Design the front body of an oxy-propane torch, the piece that joins the mixing tube to the nozzle and is held in the torch's clamp. The clamp is a plain 24 mm bore, 32 mm long, with an M6 set screw 16 mm behind its front face. The mixing tube is brass, 12 mm outside and 6 mm inside, and ends level with the clamp's rear face. The nozzle has an M12 stud 16 mm long behind a 42 mm flange, and seals on a copper ring of 12 x 16 x 1.5 mm. It is changed often, with the torch left in the clamp. With the nozzle off, the whole torch must draw out backwards. Mixed gas below 3 bar, and heat from the flame. We make 200 torches a year.

To draw out backwards the body can have no collar, so it is a plain 23.94 mm cylinder, turned from brass bar. It is 45 mm long: 1 mm shows in front of the clamp and 12 mm behind it.

Those 12 mm carry two flats, 19 mm across and 10 mm long. A spanner there takes the torque when the nozzle is changed, so that the set screw doesn't have to.

In front, a recess 16.2 mm wide and 1 mm deep centres the copper ring and leaves 0.5 mm of it proud, so the flange squeezes the ring. Behind it the M12 thread is 17 mm deep, and the stud needs 14.5. A 6 mm bore carries on the tube's bore. The tube sits in a socket 12.1 mm wide and 12 mm deep, a gap that silver braze fills. Nickel plating finishes it.

CAD program (build123d, mm):

```python
"""Torch head. z points to the nozzle, and z = 0 lies 12 behind the clamp's front face."""

from build123d import *

TORCH_D = 24
PITCH = {3: 0.5, 4: 0.7, 5: 0.8, 6: 1, 8: 1.25, 10: 1.5, 12: 1.75, 16: 2}
PX = (1, 0, 0)
PY = (0, 1, 0)
PZ = (0, 0, 1)
NZ = (0, 0, -1)
ON_BASE = (Align.CENTER, Align.CENTER, Align.MIN)
CUT = Mode.SUBTRACT
BOTH = (-1, 1)


def at(point, z=PZ, x=None):
    """A place whose z axis points along z."""
    return Location(Plane(point, x_dir=x or (PY if abs(Vector(z).X) > 0.5 else PX), z_dir=z))


def block(x0, x1, y0, y1, z0, z1, mode=Mode.ADD):
    with Locations(((x0 + x1) / 2, (y0 + y1) / 2, (z0 + z1) / 2)):
        Box(abs(x1 - x0), abs(y1 - y0), abs(z1 - z0), mode=mode)


def boss(d, length, along, *points, mode=Mode.ADD):
    with Locations(*[at(p, along) for p in points]):
        Cylinder(d / 2, length, align=ON_BASE, mode=mode)


def drill(d, depth, along, *points):
    boss(d, depth, along, *points, mode=CUT)


def tap(size, depth, along, *points):
    """A blind thread, drilled three pitches deeper."""
    drill(size, depth, along, *points)
    drill(round(size - PITCH[size] + 0.01, 1), depth + 3 * PITCH[size], along, *points)


def turned(*corners, edge=0.5):
    """Revolves the corners (radius, z) about z. Outer square corners are broken by edge, or by a corner's own third value."""
    points, area = [], sum(a[0] * b[1] - a[1] * b[0] for a, b in zip(corners, corners[1:] + corners[:1]))
    for before, corner, after in zip(corners[-1:] + corners[:-1], corners, corners[1:] + corners[:1]):
        p = Vector(corner[:2])
        a, b = (Vector(before[:2]) - p).normalized(), (Vector(after[:2]) - p).normalized()
        size = corner[2] if len(corner) > 2 else edge
        square = p.X > 0 and size and abs(a.dot(b)) < 0.01 and b.cross(a).Z * area > 0
        points += [p + a * size, p + b * size] if square else [p]
    revolve(Face(Wire.make_polygon([(p.X, 0, p.Y) for p in points])), Axis.Z)


def spanner_flats(across, z0, z1):
    for side in BOTH:
        block(-across, across, side * across / 2, side * across, z0, z1, CUT)


HEAD_FROM = -32
HEAD_TO = 13
NECK_D = 12
MIXER_D = 6
RING_SEAT = 1
HEAD_FLATS = 19

with BuildPart() as head:
    turned((NECK_D / 2 + 0.05, HEAD_FROM), (TORCH_D / 2 - 0.03, HEAD_FROM), (TORCH_D / 2 - 0.03, HEAD_TO), (8.1, HEAD_TO, 0), (8.1, HEAD_TO - RING_SEAT),
           (MIXER_D / 2, HEAD_TO - RING_SEAT, 0), (MIXER_D / 2, HEAD_FROM + 12, 0), (NECK_D / 2 + 0.05, HEAD_FROM + 12))
    tap(12, 17, NZ, (0, 0, HEAD_TO - RING_SEAT))
    spanner_flats(HEAD_FLATS, HEAD_FROM, HEAD_FROM + 10)

result = head.part
```
